Two cameras sit back to back on a robot's middle axis. One reads labels on the floor and the other labels under a shelf. They need a common mount, 1,500 a year.

Datum: that axis, with heights from the ground. The floor plate's top is at 25; it has a 110 mm viewing hole on the axis and can be tapped around it. Moving parts and ribs leave x -96 to 90 and y ±75 free.

Each camera takes two M3 screws at (19, 7) and (-19, -7) in its own view, and its lens ends 56 mm from its mounting face. A 78 mm light ring stands round each lens on two M3 posts at (23, 23) and (-23, -23). The lower lens should end about 110 above the ground, the upper one at least 15 below a window at 246. An inertial unit, 22 × 48, with two M3 screws 28 apart, rides on top. The cables need an anchor. All this weighs under 0.4 kg, but the pictures must not shake.

Both lenses and the viewing hole share one axis, so the mount must straddle the hole. A hat-shaped strip does that in one piece, open at two sides for hands and cables. It is 5052 aluminium, 3 mm thick, laser cut and bent with 3 mm inner radii, which this alloy takes without cracking.

The top plate lies at 167 to 170 above the ground. The lower lens then ends at 111, and the upper one at 226, 20 below the window. The legs are 134 apart inside, so the 78 mm light ring fits between them. The strip is 100 wide, which keeps the legs stiff against sideways shake.

Turned over, the lower camera uses the opposite diagonal. So both bolt to the same plate with no shared holes. The M3 threads have six turns in 3 mm. The inertial unit sits beside the camera at x 46. An M4 thread in the front leg holds the cable anchor. The feet reach x ±87, each with two M4 screws.

The part in build123d (millimetres):

```python
"""Camera bridge. The origin lies on the cameras' axis at the underside of the feet, 25 above the ground; the front is at -x."""

import math
from typing import NamedTuple
from build123d import *

BRIDGE = (140, 145, 17, 100, 3)
BRIDGE_FEET = (162, 70)
CAMERA_SCREWS = ((19, 7), (-19, -7))
RING_LIGHT_POSTS = ((23, 23), (-23, -23))
IMU_X = 46
IMU_SCREWS = ((0, 14), (0, -14))
PITCH = {3: 0.5, 4: 0.7, 5: 0.8, 6: 1, 8: 1.25, 10: 1.5, 12: 1}  # coarse threads, but M12 x 1 is a fine one
CLEAR = {3: 3.4, 4: 4.5, 5: 5.5, 6: 6.6, 8: 9, 10: 11}
Z = Vector(0, 0, 1)
UP = (Align.CENTER, Align.CENTER, Align.MIN)
CUT = Mode.SUBTRACT
SIDES = (-1, 1)
CORNERS = [(e, s) for e in SIDES for s in SIDES]  # end and side: front left, front right, rear left, rear right
BRIDGE_TIE = (-20, 65)


class Bore(NamedTuple):
    """A machined hole. kind: drill, tap, ream (H7), or fit (H7, reamed or bored, with lead-ins). sink: a countersink's diameter."""
    at: tuple
    d: float
    depth: float
    kind: str = "drill"
    along: tuple = (0, 0, -1)
    sink: float = 0
    blind: bool = False


LEAD_IN, OBLONG_R = 0.5, 2


def tan(angle):
    return math.tan(math.radians(angle))


def grid_of(size, at=(0, 0)):
    return list(dict.fromkeys((at[0] + e * size[0] / 2, at[1] + s * size[1] / 2) for e, s in CORNERS))


def through(points, t, d, kind="drill"):
    return [Bore((x, y, t), d, t, kind) for x, y in points]


def place(origin, z=Z, x=None):
    return Plane(origin, x_dir=x, z_dir=z).location


def machine(bores):
    """Cuts the holes into the part that is being built."""
    for b in bores:
        r, run = b.d / 2, 0 if b.blind else 0.5
        with Locations(place(b.at, b.along)):
            rounds((b.d, -0.5, b.depth + run), mode=CUT)
            if mouth := b.sink / 2 or (r + LEAD_IN) * (b.kind == "fit"):
                with Locations((0, 0, -0.2)):
                    Cone(mouth + 0.2, r - 0.2, mouth - r + 0.4, align=UP, mode=CUT)
            if b.kind == "fit" and not b.blind:
                with Locations((0, 0, b.depth - LEAD_IN - 0.2)):
                    Cone(r - 0.2, mouth + 0.2, LEAD_IN + 0.4, align=UP, mode=CUT)
            if b.kind == "tap" and b.blind:
                rounds((b.d - PITCH[b.d], 0, b.depth + 3 * PITCH[b.d]), mode=CUT)
            if b.kind == "ream" and b.blind:
                with Locations((0, 0, b.depth)):
                    Cone(r, 0, r * tan(31), align=UP, mode=CUT)  # the drill's point


def rounds(*steps, mode=Mode.ADD):
    """Cylinders about z, each as (diameter, from, to)."""
    for d, z0, z1 in steps:
        with Locations((0, 0, z0)):
            Cylinder(d / 2, z1 - z0, align=UP, mode=mode)


def outline(*points, mode=Mode.ADD):
    """A polygon through points that go anticlockwise."""
    Polygon(*points, align=None, mode=mode)


def corners(sketch, *points):
    return [sketch.vertices().sort_by_distance((x, y, 0))[0] for x, y in points]


CAMERA_BRIDGE_BORES = [Bore((x, y, BRIDGE[1]), 3, BRIDGE[4], "tap") for x, y in [(e * x, y) for e in SIDES for x, y in CAMERA_SCREWS + RING_LIGHT_POSTS] + [(IMU_X + x, y) for x, y in IMU_SCREWS]]
CAMERA_BRIDGE_BORES += [Bore((-BRIDGE[0] / 2, *BRIDGE_TIE), 4, BRIDGE[4], "tap", (1, 0, 0))]
size = BRIDGE
foot_holes = grid_of(BRIDGE_FEET)
bores = CAMERA_BRIDGE_BORES

span, height, foot, width, t = size
a = span / 2
half = [(a - t, height - t), (a - t, 0), (a + foot, 0), (a + foot, t), (a, t), (a, height)]
with BuildPart() as part:
    with BuildSketch(Plane.XZ) as s:
        outline(*half, *[(-x, z) for x, z in reversed(half)])
        fillet(corners(s, *[(e * x, z) for e in SIDES for x, z in (half[1], half[5])]), 2 * t)
        fillet(corners(s, *[(e * x, z) for e in SIDES for x, z in (half[0], half[4])]), t)
    extrude(amount=width / 2, both=True)
    ends = part.edges().filter_by(Axis.Z).group_by(Axis.X)
    fillet(ends[0] + ends[-1], OBLONG_R)
    machine([*through(foot_holes, t, CLEAR[4]), *bores])

result = part.part
```
